- Protects the lines that run through the folding joint of a drone's arm. There is one in each half of the joint.
- It sits in an aluminium bore, 29 mm across and 65 mm deep, with its mouth 0.2 mm behind the joint's flat face. In the fixed half, a slot 15.2 mm high cuts across the bore's first 11 mm.
- Through it pass two 5.5 mm wires, a 4 mm cable and an 8 mm hose, stacked in one row 23 mm high.
- When the arm is folded, by up to 140°, the lines bend round the mouth, and some 30 to 60 mm of each slides out of the moving half.
- Forces are only those of the lines being drawn along by hand.
- Field dust, and damp from rinsing.
- 4,000 a year.

The row of lines is 23 mm high and the metal bore 29 mm, which leaves 3 mm a side for wall and play together. I use a 25 mm bore and an outside of 28.8 mm at the mouth, so the wall there is 1.9 mm.

Unfilled PA6 is smooth and tough, and has no glass to scrape the insulation. At 4,000 a year a small mould is justified, and it forms the rounded edges directly: 1.5 mm at the mouth, where the lines bend, and 1 mm at the inner end.

The outside tapers by 1° toward the inner end for release, which also opens a gap for adhesive. The bore is narrowest just behind the rounded mouth and widens from there both ways, so the two core halves part at that waist.

A length of 14 mm bridges the fixed half's slot and leaves 3.2 mm seated in whole bore beyond it, since the mouth lies 0.2 mm deep. Both halves of the joint take the same piece.

The part in CadQuery (millimetres):

```python
"""Fold liner. Keeps the lines off the metal where they bend and slide. Z = 0 is its mouth.."""

import math
import cadquery as cq

KNUCKLE_BORE = 29
LINER_BORE, LINER_LENGTH, LINER_PLAY = 25, 14, 0.2


def tan(degrees):
    return math.tan(math.radians(degrees))


LINER_MOUTH = 1.5

r, q, draft = (KNUCKLE_BORE - LINER_PLAY) / 2, LINER_BORE / 2, LINER_LENGTH * tan(1)
liner = (
    cq.Workplane("XZ")
    .polyline([(q, 0), (r, 0), (r - draft, LINER_LENGTH), (q + draft, LINER_LENGTH)])
    .close()
    .revolve(360, (0, 0), (0, 1))
    .faces("<Z").edges(cq.selectors.RadiusNthSelector(0)).fillet(LINER_MOUTH)
    .faces(">Z").edges(cq.selectors.RadiusNthSelector(0)).fillet(1)
)

result = liner
```
